The piston turns air pressure into rod force in a 25 mm bore cylinder. Positions are from its front face.
- Tube: 25 H8, stainless, must not be scored.
- Length between the two bumpers: 15 mm.
- Rod: 8.97 mm seat with two grooves, 7.4 mm at the floor, from −3 to −0.4 mm and from 13.4 to 16 mm. A hexagonal shoulder stands at −3 mm. The joint is permanent. Between these grooves a third, from 5.8 to 7.2 mm and also 7.4 mm at the floor, holds a gasket, a 7 x 1 mm O-ring, which must seal against the piston's bore.
- It carries a rubber seal (19 mm inside, 2.2 mm wide foot), a magnet ring in two halves (24.4 x 18 x 5 mm) and a split wear ring (24.85 x 22 x 2 mm).
- Loads: 491 N forward, 404 N back, blows of 3 kN.
- Moving mass should stay low, at speeds up to 1.5 m/s.
- Annual quantity 20,000.

One turned piece of 6061-T6 keeps the mass down and has no joint of its own to leak. Since the magnet comes in halves, the piston needn't be split. Between piston and rod the gasket seals: the 9 mm bore leaves its 1 mm cord a height of 0.8 mm, a squeeze of nearly 20 %.

The body is 24.6 mm across, 0.2 mm off the tube all round; the wear ring stands out further and touches first. Three grooves share the 15 mm: 2.6 mm for the seal, 5.2 mm for the magnet and 2.2 mm for the wear ring, with lands of 1 mm between them.

Each face has a hub, 3 mm long and tapering from 12.6 to 10 mm, which is swaged into the rod's groove. The front hub pushes on the hexagon's shoulder. The slanting flanks of both grooves take the opposite load: 3 kN on about 40 mm² is 75 MPa. Round the rear hub a trench, 19 mm across and 2 mm deep, makes room for the swaging tool and lets the hub stand only 1 mm proud.

The model, in CadQuery:

```python
"""Piston. As swaged: its hubs fill the rod's grooves."""

import cadquery as cq

BORE = 25  # H8
PISTON_D, PISTON_LENGTH = 24.6, 15
PISTON_BORE = 9
PISTON_CHAMFER = 0.5
SEAL_GROOVE_AT, SEAL_GROOVE_WIDTH, SEAL_GROOVE_D = 1.8, 2.6, 19
MAGNET_GROOVE_AT, MAGNET_GROOVE_WIDTH, MAGNET_GROOVE_D = 5.4, 5.2, 18
WEAR_GROOVE_AT, WEAR_GROOVE_WIDTH, WEAR_GROOVE_D = 11.6, 2.2, 22
HUB_LENGTH, HUB_ROOT_D, HUB_TIP_D = 3, 12.6, 10  # a hub on each face is swaged into the rod
TRENCH_D, TRENCH_DEPTH = 19, 2  # room for the swaging tool round the rear hub
REAR_HUB_AT = PISTON_LENGTH - TRENCH_DEPTH
SEAT_PLAY = 0.03
SEAT_D = PISTON_BORE - SEAT_PLAY
ROD_GROOVE_D = 7.4  # floor of the swage grooves and of the gasket's
SWAGE_WIDTH, SWAGE_FLANK = 2.6, 0.7


def half_section(points):
    """A section to revolve about Z, from (diameter, z) points."""
    return cq.Workplane("XZ").polyline([(d / 2, z) for d, z in points]).close()


def band(inner_d, outer_d, z, width):
    """The section of a plain ring or groove."""
    return half_section([(inner_d, z), (outer_d, z), (outer_d, z + width), (inner_d, z + width)])


def swage_grooves():
    """Outlines of the rod's two swage grooves, front to rear; the front one lies against the hexagon's shoulder."""
    front, rear = -HUB_LENGTH, REAR_HUB_AT + HUB_LENGTH - SWAGE_WIDTH
    return (
        [(ROD_GROOVE_D, front), (ROD_GROOVE_D, front + SWAGE_WIDTH - SWAGE_FLANK), (SEAT_D, front + SWAGE_WIDTH)],
        [(SEAT_D, rear), (ROD_GROOVE_D, rear + SWAGE_FLANK), (ROD_GROOVE_D, rear + SWAGE_WIDTH - SWAGE_FLANK), (SEAT_D, rear + SWAGE_WIDTH)],
    )


PISTON_GROOVES = [
    (SEAL_GROOVE_D, SEAL_GROOVE_AT, SEAL_GROOVE_WIDTH),
    (MAGNET_GROOVE_D, MAGNET_GROOVE_AT, MAGNET_GROOVE_WIDTH),
    (WEAR_GROOVE_D, WEAR_GROOVE_AT, WEAR_GROOVE_WIDTH),
]


def piston_rim():
    """The piston's outline between its two hubs, without the grooves."""
    return [
        (PISTON_D - 2 * PISTON_CHAMFER, 0), (PISTON_D, PISTON_CHAMFER), (PISTON_D, PISTON_LENGTH - PISTON_CHAMFER),
        (PISTON_D - 2 * PISTON_CHAMFER, PISTON_LENGTH), (TRENCH_D, PISTON_LENGTH), (TRENCH_D, REAR_HUB_AT),
    ]


front_groove, rear_groove = swage_grooves()
bore = [(PISTON_BORE if d == SEAT_D else d, z) for d, z in front_groove + rear_groove]
piston = half_section([
    (HUB_TIP_D, -HUB_LENGTH), (HUB_ROOT_D, 0), *piston_rim(),
    (HUB_ROOT_D, REAR_HUB_AT), (HUB_TIP_D, REAR_HUB_AT + HUB_LENGTH), *reversed(bore),
]).revolve(360, (0, 0, 0), (0, 1, 0))
for floor_d, at, width in PISTON_GROOVES:
    piston = piston.cut(band(floor_d, BORE, at, width).revolve(360, (0, 0, 0), (0, 1, 0)))

result = piston
```
